The moving half of an ironless linear motor is a flat blade of six coils in a slot between two magnet rows. We need the body that holds these coils together. Sizes are in mm from the centre of the coil row, x along the travel, z across the slot.
- Coils: 19.4 × 42.5 × 7.3, centred on x ±10, ±30 and ±50, with pins leaving towards +y. Two thermistors, 0.5 thick, stand between coils at x ±20.
- Skins: 0.2 of glass laminate on each face.
- Slot: 9 high, closed at y −22.3. Keep at least 0.5 to each magnet row, skins included.
- The bar that carries the blade has a groove 8 high and 122 long, from y 15 to 22.5.
- Loads: 40 N of thrust along x, 11 W of coil heat, 48 V supply.
- Dry air, 0 to 50 °C. One per motor, 250 a year.

Epoxy poured under vacuum round the finished coils fills the narrow gaps and carries heat from the copper better than air would. It also insulates. A metal body would carry eddy currents and brake the motion. For 250 a year a simple potting mould is enough.

The slot sets the thickness. The casting is 7.5 mm, which leaves 0.1 mm of resin over each coil face. With both skins the blade is 7.9 mm, so (9 − 7.9) / 2 = 0.55 mm remains to each magnet row.

At the tip, 0.35 mm of resin covers the end turns and 0.7 mm stays free to the closed end of the slot. The length of 122 mm matches the bar and covers the outer coils by 1.3 mm. Resin also fills the 2.2 mm wide eye of each coil and so ties the two faces together.

The rear 7.5 mm sits in the bar's groove. Glued on both faces, that is 2 × 122 × 7.5 = 1830 mm², and 40 N loads it with 0.02 MPa on average.

The model, in build123d:

```python
"""Coil casting. The centre of the coil row lies at x 0, y 5, z 0."""

from build123d import *

POLE = 15
COILS = [POLE * 4 / 3 * (k - 2.5) for k in range(6)]
COIL_W, COIL_L, COIL_T, COIL_BUILD, COIL_Y = 19.4, 42.5, 7.3, 8.6, 5
LEAD_D, LEAD_PITCH, LEAD_END = 0.5, 2.2, 32.7
CAST_L = 122
CAST_T = 7.5
CAST_Y0 = -16.6
CAST_Y1 = 27.5
THERMISTORS, NTC_T, NTC_W, NTC_L = [-20, 20], 0.5, 3.6, 18  # films between the sides of neighbouring coils
UP = (Align.CENTER, Align.CENTER, Align.MIN)
FROM_BACK = (-90, 0, 0)


def block(x0, x1, y0, y1, z0, z1, mode=Mode.ADD):
    with Locations((x0, y0, z0)):
        Box(x1 - x0, y1 - y0, z1 - z0, align=Align.MIN, mode=mode)


def outline(*corners):
    """A flat shape through (x, y) or (x, y, corner radius), anticlockwise."""
    with BuildSketch() as shape:
        Polygon(*[c[:2] for c in corners], align=None)
        for x, y, r in [c for c in corners if len(c) == 3]:
            fillet(shape.vertices().sort_by_distance((x, y, 0))[0], r)
    return shape.sketch


def prism(shape, z0, z1, mode=Mode.ADD):
    extrude(shape.moved(Pos(Z=z0)), z1 - z0, dir=(0, 0, 1), mode=mode)


def leads(y0, y1, across, above):
    with Locations(Location((0, y0, 0), FROM_BACK)), GridLocations(LEAD_PITCH, LEAD_PITCH, across, above):
        Cylinder(LEAD_D / 2, y1 - y0, align=UP)


def make_coil():
    with BuildPart() as coil:
        with BuildSketch():
            RectangleRounded(COIL_W, COIL_L, COIL_BUILD + 1)
            RectangleRounded(COIL_W - 2 * COIL_BUILD, COIL_L - 2 * COIL_BUILD, 1, mode=Mode.SUBTRACT)
        extrude(amount=COIL_T / 2, both=True)
        leads(COIL_L / 2 - 1, LEAD_END - COIL_Y, 2, 1)  # each coil is a stack of flat discs, alpha-wound in pairs, so both ends lie on the rim, on round pins
    return coil.part


def make_thermistor():
    with BuildPart() as ntc:
        block(-NTC_T / 2, NTC_T / 2, 0, NTC_L, -NTC_W / 2, NTC_W / 2)
        leads(NTC_L, LEAD_END - COIL_Y, 1, 2)
    return ntc.part


def cast_in():
    return [*[make_coil().moved(Pos(x, COIL_Y)) for x in COILS], *[make_thermistor().moved(Pos(x, COIL_Y)) for x in THERMISTORS]]


def blade_plan():
    x = CAST_L / 2
    return outline((-x, CAST_Y0), (x, CAST_Y0), (x, CAST_Y1), (-x, CAST_Y1))


inserts = cast_in()
with BuildPart() as casting:
    prism(blade_plan(), -CAST_T / 2, CAST_T / 2)
    add(inserts, mode=Mode.SUBTRACT)

result = casting.part
```
